A wheel leg's arm bolts up against the underside of a welded steel frame, and this part gives its screws and dowels something to hold in the frame's corner. The corner is formed by 30 mm high rails: a short one whose inner face is 327 mm long, and two long ones that leave its ends at 45°, opening inward. Measured inward from the short face and sideways from its middle, M10 screws arrive at 28 and ±70 mm and at 45 and ±165 mm, reaching 11 mm above the rails' underside, and 8 mm dowels at 35 and ±118 mm; each screw pulls with up to 2.7 kN, the arm pushes sideways with up to 5 kN, and eight parts are needed a year.

The rails are steel and the part has to join them rigidly, so it is S235 plate, laser-cut and welded in. Its outline is a trapezium that touches all three rails, 327 mm wide at the short one and 467 mm at the free edge. A depth of 70 mm leaves 20 mm of plate beyond the farther screws' holes.

Plate 10 mm thick gives the M10 screws one diameter of thread. If a single dowel takes the whole side push, its hole sees 5,000 / (8 x 10) = 63 MPa, well inside what S235 bears. Welding heat would move the holes, and a tap or reamer follows a hole wherever it has gone, so the plate is laser-cut without them. Once it is welded in, they are drilled from a jig: 8.5 mm and tapped M10 for the screws, 7.8 mm and reamed to 8 H7 for the dowels. The pad lies flush with the rails' underside and is welded from above only, so no bead stands out below and the arm bears on both.

The part in FreeCAD (millimetres):

```python
"""Arm pad. x runs outward from the wheel's steering axis, so the short rail's inner face lies at x = -229.7; the rails' underside is z = 0.

The holes are drawn at their finished size, the M10 threads as plain holes of 10.
"""

import math
import FreeCAD as App
import Part
from FreeCAD import Vector

SHEET = 2
HALF, DIAG = 600, 672  # from the middle to the long and to the short walls
TUBE = 30
PAD = 10
FRAME_HALF, FRAME_DIAG = HALF - SHEET, DIAG - SHEET
BEAM = 2 * (FRAME_HALF - TUBE)
AXIS = 615  # half the track and half the wheelbase
REACH = AXIS * math.sqrt(2)
PAD_X = (570 - REACH, FRAME_DIAG - TUBE - REACH)
ARM_BOLTS = [(r - REACH, s * t) for r, t in ((612, 70), (595, 165)) for s in (-1, 1)]
ARM_DOWELS = [(605 - REACH, t) for t in (-118, 118)]


def holes(d, places):
    return [Part.makeCylinder(d / 2, PAD + 2, Vector(x, y, -1)) for x, y in places]


def make_arm_pad():
    corners = [(x, BEAM / math.sqrt(2) - REACH - x) for x in PAD_X]
    points = [Vector(x, -y, 0) for x, y in corners] + [Vector(x, y, 0) for x, y in corners[::-1]]
    pad = Part.Face(Part.makePolygon(points + points[:1])).extrude(Vector(0, 0, PAD))
    return pad.cut(holes(10, ARM_BOLTS) + holes(8, ARM_DOWELS))


result = make_arm_pad()
Part.show(result)
```
